This part guides the shielding gas round the arc of a robot's welding torch.

Datum: the front shoulder of the insulator that carries it; distances run forward.
- The insulator is 22 mm outside and has an M18 × 1 male thread, 9 mm long.
- The contact tip is 8 mm in diameter and ends at 53 mm. It must sit about 3 mm inside the mouth.
- Gas enters round the tip's holder, which is 10 mm in diameter, at 15 l/min.
- The mouth has to get into fillet corners.
- It stands beside an arc of up to 350 A at 60% duty, with heavy spatter.
- It must unscrew by hand for cleaning, and no current may pass through it.
- Each robot is delivered with one: 500 a year.

Heat is the main load: the mouth sits beside the arc, and the only way out is back along the wall. Copper spreads that heat best. A nickel plating of 8 µm helps to keep spatter from sticking.

The nozzle is 56 mm long, so the tip ends 3 mm inside it. The bore is 15 mm. Round the 8 mm tip that leaves π/4 × (15² − 8²) = 126 mm², and 15 l/min flows out at about 2 m/s, slow enough for a calm gas shield.

Outside it is 22 mm, flush with the insulator, with a 3.5 mm wall. Over the last 24 mm it tapers to 17 mm, so that it reaches into a corner while the lip stays 1 mm thick.

The M18 × 1 thread is 12 mm deep for a 9 mm stud, so the end face always seats. Bar, drill, tap and one taper make it a simple turned part.

The part in OpenSCAD (millimetres):

```openscad
// Nozzle. The insulator's front shoulder lies at Z = -100, and forward is -Z: the mouth is at Z = -156.

$fn = 96;
eps = 0.01;

NOZZLE_THREAD = [18, 1];    // diameter, pitch
NOZZLE_D = 22;
NOZZLE_BORE = 15;
NOZZLE_Z = [-156, -100];
INSULATOR_Z = [NOZZLE_Z[1] - 9, -55];
CHAMFER = 0.5;

NOZZLE = [
    [NOZZLE_BORE / 2, NOZZLE_Z[0]],
    [NOZZLE_BORE / 2 + 1, NOZZLE_Z[0]],
    [NOZZLE_D / 2, -132],
    [NOZZLE_D / 2, NOZZLE_Z[1] - CHAMFER],
    [NOZZLE_D / 2 - CHAMFER, NOZZLE_Z[1]],
    [NOZZLE_BORE / 2, NOZZLE_Z[1]]
];

// A tapped hole that opens to +Z; the drill goes three pitches deeper and ends in a cone.
module tap(d, pitch, top, floor) {
    drill = d - pitch;
    drill_floor = floor - 3 * pitch;
    rotate_extrude()
        polygon([
            [0, drill_floor - 0.3 * drill],
            [drill / 2, drill_floor],
            [drill / 2, floor],
            [d / 2, floor],
            [d / 2, top + eps],
            [0, top + eps]
        ]);
}

difference() {
    rotate_extrude() polygon(NOZZLE);
    tap(NOZZLE_THREAD[0], NOZZLE_THREAD[1], NOZZLE_Z[1], INSULATOR_Z[0] - 3);
}
```
